Three joints in a demolition machine's tool linkage turn on 30 mm pins, and each needs a housing for its two bushes. With 30 machines a year, that makes 90.

Measure along the pin from the joint's middle. The fork's inner faces are at ±50.8. A bronze bush goes in from each end: 36.07 outside, 26 long, with a flange 2 thick and 44 across that takes side thrust against the fork. Leave 0.5 of side play at each end.

The housing is joined into steel side plates with holes of 57.55. Grease has to reach both bushes from one M6 nipple.

The worst joint carries about 70 kN at relief pressure, swinging slowly through up to 123°, in dust and under the breaker's shocks.

The fork gives the length: 101.6 less two flanges of 2 mm and two plays of 0.5 mm leaves 96.6 mm.

The boss is turned from thick-walled S355 tube, 57.15 mm outside, which drops into the plates' holes with 0.4 mm to spare for welding. The finished bore is 36 mm, so each bush is pressed in with 0.07 mm of interference. Welding can pull a bore in by a tenth of a millimetre or more, and if it had its final size by then, the pin would bind in its bushes. So the boss is turned to 35 mm, and bored to 36 mm from end to end in one setting once it is welded into its plates. That stock of 0.5 mm a side also covers the 0.2 mm by which the boss can sit off centre in the plates' holes. The finished wall of 10.6 mm holds the bush tight and spreads 70 kN into the plates. Over two bushes that load is 70,000 / (2 × 26 × 30) = 45 MPa, which greased bronze takes at slow swings.

Between the bushes, 44.6 mm of bore stays open as a grease chamber. One radial hole at mid-length, tapped M6 for the nipple, fills it, and the grease works outward through both bushes and carries dust with it. Chamfers at both ends are turned 1.5 mm deep, so that boring leaves 1 mm to lead the bushes in.

CAD program (CadQuery, mm):

```python
"""Link boss."""

import cadquery as cq

SEAT = 36
BOSS = 57.15
BUSH_FLANGE = 2
SIDE_PLAY = 0.5
INNER = (127, 101.6)
NARROW = INNER[1] / 2

half = NARROW - SIDE_PLAY - BUSH_FLANGE
hole = 6
at = 0
stock = 1  # across the bore, until the boss is welded in and bored to the bushes' seat
lead = 1 + stock / 2  # boring leaves a chamfer of 1

bore, r = (SEAT - stock) / 2, BOSS / 2

piece = (
    cq.Workplane("XZ")
    .polyline([
        (bore + lead, -half),
        (r - 0.5, -half),
        (r, 0.5 - half),
        (r, half - 0.5),
        (r - 0.5, half),
        (bore + lead, half),
        (bore, half - lead),
        (bore, lead - half),
    ])
    .close()
    .revolve(360, (0, 0, 0), (0, 1, 0))
)
piece = piece.cut(
    cq.Workplane("YZ", origin=(0, 0, at)).circle(hole / 2).extrude(r + 1)
)

result = piece
```
